This cap closes the left end of a prosthetic knee's axle and must go on by hand and stay pointing forward. Measured outward from the knee's middle plane, the axle's 26 mm end screw has its face at 34.4 mm; a 6 mm hole in its centre passes a 2.5 mm web into a wider hollow. A dowel 8 mm across ends at 30.7 mm, with its centre 21.2 mm ahead of the axle and 1 mm below, and has a 4.2 mm bore 10 mm deep. The painted cheek stands 33 mm out at the axle and falls to about 29 mm at 26 mm ahead. Nothing may stand more than 42 mm out. The cap sees drips, skin grease and knocks, but no working load; 1,500 are needed a year.

The cap needs a catch, a stop against turning and an edge that follows a curved cheek. Injection-moulded TPU does all three in one piece, since it can fold through a hole and spring back.

A hollow stud goes into the end screw. Its barb is 6.8 mm across and squeezes through the 6 mm hole. The length between seat and barb is 2.35 mm against a 2.5 mm web, so the stretched stud keeps pulling the cap down. A thin blade, about 3.9 by 0.9 mm, reaches 4 mm into the dowel's bore and stops rotation.

The outline is a teardrop: 15.4 mm radius round the end screw, and a 5.5 mm nose over the dowel. The wall is 1.2 mm, and the top lies 36.8 mm out, inside the limit. The top edge is rounded by 3.2 mm so that cloth slides over it. Three shallow rings mark the face.

The part in FreeCAD (millimetres):

```python
"""Left axle cap.

The origin is on the knee axle, in the knee's middle plane; x points forward, y down and z outward.
"""

import math
import FreeCAD as App
import Part
from FreeCAD import Vector

LEAD_IN = 0.4
FRAME_ROWS = [(-216.5, -18.2, 22.2, 20.2, 2), (-204, -19.8, 22.8, 20.9, 2), (-190, -23.2, 23.9, 22.6, 2),
              (-174, -28.8, 26.2, 25.4, 2.1), (-158, -36, 28.7, 27.9, 2.2), (-142, -42.6, 30.6, 29.6, 2.3),
              (-125, -47.3, 31.9, 30.6, 2.35), (-107, -49.9, 32.7, 31.2, 2.4), (-88, -52, 34, 31.5, 2.4),
              (-68, -54.5, 36.6, 31.8, 2.4), (-48, -57.5, 40.5, 32.1, 2.4), (-28, -60, 44.4, 32.4, 2.45),
              (-11, -61, 46.8, 32.7, 2.5), (2, -61, 47.2, 32.9, 2.6), (13, -60, 45.7, 33.1, 2.7), (24, -58, 41.8, 33.3, 2.9)]
FRAME_CUT = 4                       # height of the room for the dowel's end, which runs out under the cap's edge
AXLE_HALF = 33.1
END_SCREW_T = 1.3
END_SCREW_L = 4.8
END_SCREW_CUP = (16.5, 3.6)
YOKE_PIN_D = 8
YOKE_PIN_AT = (21.2, -1)
YOKE_PIN_Y = 30.7
CAP_R, CAP_NOSE_R, CAP_NOSE_X, CAP_WAIST = 15.4, 5.5, 21, 11
CAP_BASE, CAP_TOP, CAP_EDGE, CAP_WALL = 26, 36.8, 3.2, 1.2
CAP_SLOPE = (11.8, 2.6)             # the nose falls away from here, by this much
CAP_RINGS, CAP_GROOVE = (0.9, 5.3, 10.8), (0.4, 0.15)           # the right cap lacks the outer ring; half width and half depth of their grooves
CAP_STUD, CAP_BARB, CAP_BARB_L, CAP_PULL = 6, 0.4, 1.4, 0.15        # the stud is this much too short, and draws the cap down
CAP_PEG_D, CAP_PEG_T, CAP_PEG_L = 4, 1, 4               # a blade stands in the yoke pin's bore and keeps the nose forward


def polar(radius, angle, centre=(0, 0)):
    return (centre[0] + radius * math.cos(math.radians(angle)), centre[1] + radius * math.sin(math.radians(angle)))


def arc(start, middle, end):
    return Part.Arc(start, middle, end).toShape()


def line(start, end):
    return Part.LineSegment(start, end).toShape()


def turned(*points):
    """Revolves a half section of (radius, z) about z."""
    corners = [Vector(r, 0, z) for r, z in points]
    section = Part.Face(Part.makePolygon(corners + corners[:1]))
    return section.revolve(Vector(0, 0, 0), Vector(0, 0, 1), 360)


def oval(y, rear, front, half, fullness, points=24):
    """An upright section, across y: fullness 2 is an ellipse, more is squarer."""
    through = []
    for k in range(points):
        c, s = polar(1, 180 - 360 * k / points)
        r = (abs(c) ** fullness + abs(s) ** fullness) ** (-1 / fullness)
        through.append(Vector((front + rear) / 2 + (front - rear) / 2 * r * c, y, half * r * s))
    curve = Part.BSplineCurve()
    curve.interpolate(Points=through, PeriodicFlag=True, Parameters=[float(k) for k in range(points + 1)])
    return Part.Wire([curve.toShape()])


def teardrop(inset, z):
    """A round with a nose; hollow arcs of the waist's radius lead from one to the other."""
    big, nose, waist = CAP_R - inset, CAP_NOSE_R - inset, CAP_WAIST + inset
    y = nose + waist
    x = math.sqrt((big + waist) ** 2 - y ** 2)
    angle = math.degrees(math.atan2(y, x))

    def at(point, side):
        return Vector(point[0], side * point[1], z)

    joint, hollow = polar(big, angle), polar(waist, (angle + 450) / 2, (x, y))
    foot, front = (x, nose), (CAP_NOSE_X, nose)
    return Part.Wire([
        arc(at(joint, 1), Vector(-big, 0, z), at(joint, -1)),
        arc(at(joint, -1), at(hollow, -1), at(foot, -1)),
        line(at(foot, -1), at(front, -1)),
        arc(at(front, -1), Vector(CAP_NOSE_X + nose, 0, z), at(front, 1)),
        line(at(front, 1), at(foot, 1)),
        arc(at(foot, 1), at(hollow, 1), at(joint, 1)),
    ])


def over_cap(top):
    """All that lies above a cap's face."""
    (flat, drop), tip = CAP_SLOPE, CAP_NOSE_X + CAP_NOSE_R + 1
    y = -2 * CAP_R
    radius = ((tip - flat) ** 2 + drop ** 2) / (2 * drop)
    half_angle = math.degrees(math.asin((tip - flat) / radius)) / 2
    mid_x, mid_z = polar(radius, 90 - half_angle, (flat, top - radius))
    start, end = Vector(flat, y, top), Vector(tip, y, top - drop)
    outline = Part.makePolygon([end, Vector(tip, y, top + 2), Vector(-tip, y, top + 2), Vector(-tip, y, top), start])
    air = Part.Face(Part.Wire(outline.Edges + [arc(start, Vector(mid_x, y, mid_z), end)]))
    return air.extrude(Vector(0, 4 * CAP_R, 0))


def cap_body(inset):
    top = CAP_TOP - inset
    body = Part.makeLoft([teardrop(inset - 0.15, CAP_BASE - 1), teardrop(inset + 0.12, top + 1)], True, True)
    body = body.cut(over_cap(top))
    crown = [e for e in body.Edges
             if min(v.Z for v in e.Vertexes) > top - CAP_SLOPE[1] - 0.1
             and (not isinstance(e.Curve, Part.Line) or e.Length < 2)]
    return body.makeFillet(CAP_EDGE - inset, crown)


def cap_outside(rings):
    width, depth = CAP_GROOVE
    body = cap_body(0)
    for r in rings:
        body = body.cut(turned((r - 1.5 * width, CAP_TOP + depth), (r, CAP_TOP - 2 * depth), (r + 1.5 * width, CAP_TOP + depth)))
    return body


def cap_stud():
    """A hollow stud, whose barb snaps behind the axle screw's web."""
    seat, back, r = AXLE_HALF + END_SCREW_T, AXLE_HALF - END_SCREW_L + END_SCREW_CUP[1] + CAP_PULL, CAP_STUD / 2 - 0.05
    return turned((r - 1.1, back - CAP_BARB_L), (r - 0.2, back - CAP_BARB_L), (CAP_STUD / 2 + CAP_BARB, back - CAP_BARB), (r, back), (r, seat), (r + 0.6, seat),
                  (r + 0.65, CAP_TOP - CAP_WALL / 2), (r - 1.2, CAP_TOP - CAP_WALL / 2))


def cap_cheek():
    """The cheek under an axle cap, at its widest, in the cap's own axes."""
    return Part.Face(oval(-2 * CAP_R, *FRAME_ROWS[-2][1:])).extrude(Vector(0, 4 * CAP_R, 0))


def cap_dowel_room(side):
    """The end of the yoke's dowel stands out of the cheek under the cap's nose."""
    return Part.makeCylinder(YOKE_PIN_D / 2 + 0.1, FRAME_CUT,
                             Vector(YOKE_PIN_AT[0], -side * YOKE_PIN_AT[1], YOKE_PIN_Y + 0.1 - FRAME_CUT))


def peg_section(side, grown, z):
    """The blade's section, a slot along y, grown all round."""
    x, y = YOKE_PIN_AT[0], -side * YOKE_PIN_AT[1]
    r, reach = (CAP_PEG_T - 0.1) / 2 + grown, (CAP_PEG_D - CAP_PEG_T) / 2
    a, b = Vector(x + r, y - reach, z), Vector(x + r, y + reach, z)
    c, d = Vector(x - r, y + reach, z), Vector(x - r, y - reach, z)
    return Part.Wire([line(a, b), arc(b, Vector(x, y + reach + r, z), c),
                      line(c, d), arc(d, Vector(x, y - reach - r, z), a)])


def cap_peg(side):
    tip = YOKE_PIN_Y - CAP_PEG_L
    grown = (CAP_TOP - tip) * math.tan(math.radians(0.6))
    peg = Part.makeLoft([peg_section(side, 0, tip), peg_section(side, grown, CAP_TOP)], True, True)
    peg = peg.makeChamfer(LEAD_IN * 3 / 4, [e for e in peg.Edges if e.BoundBox.ZMax < tip + 0.1])
    return peg.common(cap_body(CAP_WALL / 2))


side = 1
rings = CAP_RINGS

cap = cap_outside(rings)
cap = cap.cut(cap_body(CAP_WALL))
cap = cap.cut(cap_cheek())
cap = cap.cut(cap_dowel_room(side))
cap = cap.fuse(cap_stud())
cap = cap.fuse(cap_peg(side))

result = cap.removeSplitter()
Part.show(result)
```
